A 60 mm fan's wire guard has concentric rings, and this is the innermost. An 8 mm rod mustn't pass anywhere. The next ring out is 28.5 mm in diameter at the middle of its 1.5 mm wire. Two V-shaped legs of 1.6 mm wire lie across the front and are welded to every ring. Their four arms run parallel to the fan's diagonals, each 0.6 mm off the diagonal towards the inside of its own V. The ring's middle plane is 2.5 mm in front of the fan, and the turning hub starts 2 mm behind the fan's face. One ring goes into each of 50,000 fans a year.

The ring has to split the open centre into gaps that are all safely below 8 mm. At 16.5 mm mean diameter in 1.5 mm wire, it leaves (28.5 - 16.5) / 2 - 1.5 = 4.5 mm to the next ring. Inside it, the legs divide the 15 mm opening, and the largest gap left passes a rod of about 6 mm.

Mild steel wire bends and welds easily. It is formed into a hoop and butt welded, and the butt is turned under a leg, where the second weld backs it up. Chrome plating follows once the whole guard is welded, so that the joints are covered too.

The model, in CadQuery:

```python
"""Guard ring A."""

import cadquery as cq

RING_WIRE = 1.5
RING_DS = (16.5, 28.5, 40.5, 52.5)
d = RING_DS[0]

ring = (
    cq.Workplane("XZ")
    .moveTo(d / 2, 0)
    .circle(RING_WIRE / 2)
    .revolve(360, (0, 0, 0), (0, 1, 0))
)

result = ring
```
